A thin silver line should separate the lit ring on our charger's front from the panel in the middle, and carry a flat field of at least 24 × 4 mm at the top for our name.

It is bonded to a flat deck. Heights count from that deck, positions from the front's centre. The lit ring's inner edge is a rounded square 133 mm wide and 150 mm across the corners. Four pips on the deck, 1.2 mm high, have their outer ends 70.45 mm from the centre on the diagonals and must centre your part. The front face is at 4 mm. At mid-side the deck has 0.6 mm pockets for gate stubs. The panel comes afterwards: its edge will follow yours, and its back lies 1.7 mm above the deck, so you may reach under it.

It carries no load, but sees rain and −30 to +50 °C. 50,000 a year.

Silver here means paint, and ABS takes paint well, so the ring is injection moulded in ABS and coated.

The visible line is 1.2 mm wide, with its top edge rounded by 0.4 mm. The seam to the lit ring is 0.2 mm at the deck, and 1° of draft on both parts opens it to about 0.33 mm at the front. A wall that thin gives little area to glue, so a foot 3 mm wide and 1.5 mm thick runs inwards along the deck. It stays 0.2 mm below the panel's back. Its inner edge meets the four pips with about 0.1 mm to spare, which centres the ring while the adhesive sets. The gate sits under the foot, out of sight.

At the top the line widens into a tab 31.5 mm wide and almost 7 mm high for the name. Solid, it would be 4 mm thick and sink as it cooled, so its back is hollowed by 2.5 mm, which leaves a 1.5 mm face.

The model, in build123d:

```python
"""Trim. Heights count from the wall here, so the deck lies at 95. The halo is the lit ring."""

import math
from build123d import *

CUT = Mode.SUBTRACT
SKIN = 2.5
RIB = 1.5
DRAFT = 1
HALO = (71, 79.5, 230)
FRONT_Z = 99
DECK_Z = 95
HALO_W, TRIM_W, TRIM_FOOT, SEAM = 4.5, 1.2, 3, 0.2
TAB_W, TAB_Y, TAB_R = 31.5, 59.5, 6


def squircle(size, z=0, inset=0, bulge=0):
    """A rounded square of eight tangent arcs."""
    half, diagonal, flank = (v - inset for v in size)
    a, b = flank - half, flank - diagonal
    centre = (a * a - b * b) / (math.sqrt(8) * b - 2 * a)
    radius = diagonal - centre * math.sqrt(2)
    points = []
    for k, reach in enumerate((half, half, half, half + bulge)):
        turn = 2 * math.atan2(reach - radius - centre, centre)
        x, y = centre + radius * math.cos(turn), centre + radius * math.sin(turn)
        points += [Vector(*p, z).rotate(Axis.Z, 90 * k) for p in ((x, -y), (reach, 0), (x, y))]
        points.append(Vector(diagonal, 0, z).rotate(Axis.Z, 90 * k + 45))
    return Face(Wire([Edge.make_three_point_arc(*(points * 2)[k:k + 3]) for k in range(0, 16, 2)]))


def lofted(faces):
    return Solid.make_loft([f.outer_wire() for f in faces], ruled=True)


def slab(size, root, tip, inset=0, draft=DRAFT):
    return lofted([squircle(size, root, inset), squircle(size, tip, inset + abs(tip - root) * math.tan(math.radians(draft)))])


def tab(gap=0):
    """Outline of the trim's tab, running on into the halo."""
    with BuildSketch(Plane.XY.offset(DECK_Z)) as outline:
        with Locations((0, TAB_Y + 10)):
            RectangleRounded(TAB_W + 2 * gap, 20 + 2 * gap, TAB_R + gap)
    return outline.sketch


outer, inner = HALO_W + SEAM, HALO_W + SEAM + TRIM_W
with BuildPart() as trim:
    add(slab(HALO, DECK_Z, FRONT_Z, outer))
    fillet(trim.edges().group_by(Axis.Z)[-1], 0.4)
    badge = extrude(tab(), FRONT_Z - DECK_Z, taper=DRAFT, mode=Mode.PRIVATE)
    add(slab(HALO, FRONT_Z, FRONT_Z - SKIN, inner) - badge, mode=CUT)
    # foot under the panel, and the tab's hollow back
    add(slab(HALO, FRONT_Z, DECK_Z, inner + TRIM_FOOT) - badge, mode=CUT)
    add(extrude(tab(-RIB), SKIN, taper=DRAFT, mode=Mode.PRIVATE) & slab(HALO, DECK_Z, FRONT_Z, outer + RIB), mode=CUT)

result = trim.part
```
